- A robot's forearm has two service hatches over the wrist motors' plugs. This piece seals one of them; both are alike.
- Number needed: 1,200 a year.
- Datum: centre of the hatch.
- Below: a milled aluminium pad with an opening of 100 × 50 mm.
- Above: a flat 3 mm aluminium lid, 132 × 80 mm, corners rounded 8 mm.
- Six M4 screws pass through at x = -58, 0 and 58 mm, y = ±32 mm. Their tapped holes go right through the pad to the plugs; the screws are set in threadlocker.
- Coolant mist, weld dust and some oil outside; electrical plugs inside.
- The hatch is opened on site whenever a wrist motor is changed.

Plugs lie right behind this joint, so it needs an unbroken ring of rubber that survives being opened. NBR resists the coolant and oil, and a flat sheet needs no groove in the pad. The rubber doesn't seal the screws' threads, which lead inside too: threadlocker does, and it must be renewed each time the hatch is closed.

The ring fills the whole land between the lid's edge and the opening: 16 mm at the ends and 15 mm along the sides. That supports the lid under its screws and keeps 4.75 mm of rubber between the 4.5 mm holes and the opening. A narrow ring inside the screws would leave the lid to bend over it.

At 1 mm thick, with a squeeze of about a fifth, it evens out the small waves of a laser-cut lid. The part is the same either way up and either way round, so it can't be fitted wrongly.

A steel-rule die cuts edge, opening and holes together. One die serves both hatches.

The part in CadQuery (millimetres):

```python
"""Hatch gasket."""

import cadquery as cq

GASKET = 1  # gaskets are squeezed by a fifth and drawn free
CLEARANCE = {3: 3.4, 4: 4.5, 5: 5.5, 6: 6.6, 8: 9, 10: 11, 12: 13.5}  # ISO 273

HATCH_SIZE = (132, 80)
HATCH_WINDOW = (100, 50)
HATCH_SCREWS = [(x, y) for x in (-58, 0, 58) for y in (-32, 32)]

radius = 8

window = (
    cq.Workplane("XY")
    .rect(*HATCH_WINDOW)
    .extrude(GASKET)
    .edges("|Z")
    .fillet(radius)
)

sheet = (
    cq.Workplane("XY")
    .rect(*HATCH_SIZE)
    .extrude(GASKET)
    .edges("|Z")
    .fillet(radius)
    .cut(window)
)

screw_holes = (
    cq.Workplane("XY")
    .pushPoints(HATCH_SCREWS)
    .circle(CLEARANCE[4] / 2)
    .extrude(GASKET)
)

result = sheet.cut(screw_holes)
```
